- Closes one open end of the control console on a bench machine, and the gap below it back to the side member. Both ends need one.
- Datum: front of the console's nose, and bench top.
- Console outline, as distance back and height in mm: (70, 125), (47, 125), (0, 90), (0, 54), (18, 54). Below the nose, an upright front sheet stands 18 mm back, down to 17 mm high.
- Console end face: M4 threads at (9, 60) and (47, 117).
- Front frame, end flush with the console's: M4 threads at (65, 55) and (65, 112).
- Side member: begins 70 mm back. Its outer face stands 8 mm further out than the console's end, and the surfaces should run on without a step.
- Hands and sleeves brush against it; the machine may be lifted near here.
- 600 a year.

The step of 8 mm between console and side member sets the thickness: 8 mm plate fills it and leaves the side flush. It is 6061, milled to outline and powder coated. At this thickness it is stiff enough to be gripped when the machine is lifted, and it also ties the console to the frame behind.

The outline follows the console and then drops along the front sheet to 17 mm over the bench. The one inner corner, under the nose, has a 2.2 mm radius, so a 4 mm cutter can go round it.

All four holes are plain 4.5 mm clearance holes with no countersink. Nothing on the piece has an inside or outside face, so one part serves both ends.

Left square from the mill, the outline could cut a hand that brushes past or grips the plate to lift. So it has a 0.5 mm chamfer on both faces, all round except along the upright back edge, which stays square to run on into the side member; with both faces alike, the part still serves both ends.

The part in build123d (millimetres):

```python
"""Console cap."""

from functools import cache
from build123d import *

CLEAR = {2.5: 2.9, 3: 3.4, 4: 4.5, 5: 5.5, 8: 9}
BASE_FRONT = 70
FOOT_H = 17
DECK_Z = 125
FRONT_T = 10
CAP_T = 8
CONSOLE_TOP_Y = 47
NOSE_TOP = 90
NOSE_UNDER = 54
FASCIA_Y = 18
CONSOLE_SCREWS = [(9, 60), (47, 117)]  # y, z
FRAME_END_SCREWS = [(BASE_FRONT - FRONT_T / 2, z) for z in (55, 112)]
RIGHT = (1, 0, 0)
CUT = Mode.SUBTRACT
FROM_BASE = (Align.CENTER, Align.CENTER, Align.MIN)


def facing(point, way):
    """A place at point whose z runs along way."""
    return Location(Plane(point, z_dir=way))


def boss(points, way, d, length, mode=Mode.ADD):
    with Locations(*[facing(p, way) for p in points]):
        Cylinder(d / 2, length, align=FROM_BASE, mode=mode)


def drill(points, way, d, depth):
    boss(points, way, d, depth, CUT)


CONSOLE_OUTLINE = [(BASE_FRONT, DECK_Z), (CONSOLE_TOP_Y, DECK_Z), (0, NOSE_TOP), (0, NOSE_UNDER), (FASCIA_Y, NOSE_UNDER)]


@cache
def make_console_cap():
    with BuildPart() as cap:
        with BuildSketch(Plane.YZ):
            Polygon(*CONSOLE_OUTLINE, (FASCIA_Y, FOOT_H), (BASE_FRONT, FOOT_H), align=None)
        extrude(amount=CAP_T, dir=RIGHT)
        fillet([e for e in cap.edges().filter_by(Axis.X) if (round(e.center().Y), round(e.center().Z)) == CONSOLE_OUTLINE[-1]], 2.2)
        # Both faces' outlines are eased for hands; the back edge stays square against the side member
        chamfer([e for e in cap.edges() if abs(e.center().X - CAP_T / 2) > 1 and e.center().Y < BASE_FRONT - 1], 0.5)
        drill([(0, *p) for p in CONSOLE_SCREWS + FRAME_END_SCREWS], RIGHT, CLEAR[4], CAP_T)
    return cap.part


result = make_console_cap()
```
